- An upright grab rail in front of a toy excavator's windscreen, at its outer edge.
- Two fore-and-aft holes, 1.72 mm across, in a wall 1.6 mm thick, take its ends. Datum: the lower hole at the wall's outer face. The upper hole is 42.5 mm above it and about 4 mm further back.
- Between the holes the windscreen bulges about 1 mm forward of the datum.
- Put in by hand from the front and pulled home from inside the cab, before the cab goes on the toy.
- It takes the first knock on the cab's front, in the parcel or in play, so it has to give way and recover.
- Yearly need: 100,000.

This rail takes the first knock on the cab's front, so stiffness is no help. I mould it in TPU as a 1.8 mm round rod that folds against the windscreen and comes back.

Both ends turn in parallel, straight to the rear, so they enter their holes together. The upper end reaches further back because the windscreen leans. In the 1.72 mm holes the soft rod is squeezed slightly and doesn't rattle. A cone on each end, 2.6 mm wide at its root, catches behind the wall. A push won't get it there: it is 0.88 mm wider than the hole, and the soft rod bends and swells before it drives the cone through. Nor would a bare cone give anything to pull: its tip goes only about 0.5 mm into the 1.6 mm wall before it jams. So each end has a tail beyond its cone, 1.6 mm across and 15 mm long, which passes the hole with 0.12 mm to spare and leaves over 13 mm inside to grip. The tail is fed in from the front, pulled from inside the cab until the cone is through, and cut off.

Between its ends the rail follows the windscreen's bulge with two gentle bends and stands 2.3 to 3 mm clear of it. It therefore reads as a real grab rail at this scale.

The whole rod lies in one plane. The mould parts along its middle and needs no slides.

The part in build123d (millimetres):

```python
"""Grab rail in side view: x to the rear, y up. The brief's datum is at (-50.4, 57.5)."""

import math
from build123d import *

def polar(at, length, angle):
    return at[0] + length * math.cos(math.radians(angle)), at[1] + length * math.sin(math.radians(angle))


BARB = 0.4
GRAB_RAIL_Z = (57.5, 100)
GRAB_RAIL_D = 1.8
TAIL_D, TAIL_L = 1.6, 15  # pulls the cone through its hole, then is cut off


def heading(a, b):
    return math.degrees(math.atan2(b[1] - a[1], b[0] - a[0]))


def bent_rod(points, d, radius):
    """A round rod along a polyline with bent corners."""
    with BuildPart() as rod:
        with BuildLine() as path:
            FilletPolyline(*points, radius=radius)
        with BuildSketch(Plane((*points[0], 0), x_dir=(*polar((0, 0), 1, heading(*points[:2]) + 90), 0), z_dir=(*polar((0, 0), 1, heading(*points[:2])), 0))):
            Circle(d / 2)
        sweep(path=path.wire())
    return rod.part


def barb(at, along, d):
    """A cone on a soft peg's end, widest at its root, which catches behind the wall."""
    add(Solid.make_cone(d / 2 + BARB, d / 2 - 0.2, 1.8, Plane((*at, 0), x_dir=(along[1], -along[0], 0), z_dir=(*along, 0))))


CAB_PEGS = list(zip((-48.6, -44.1), GRAB_RAIL_Z))  # just inside the windscreen's frame

low, high = CAB_PEGS
with BuildPart() as rail:
    add(bent_rod([high, (-49.5, high[1]), (-54.5, 84), (-55.2, 70), (-54, low[1]), low], GRAB_RAIL_D, 2.2))
    for end in CAB_PEGS:
        barb(end, (1, 0), GRAB_RAIL_D)
        # The tail starts inside the cone and comes out of it 0.5 further on
        add(Solid.make_cylinder(TAIL_D / 2, TAIL_L + 0.5, Plane((end[0] + 1, end[1], 0), x_dir=(0, -1, 0), z_dir=(1, 0, 0))))

result = rail.part
```
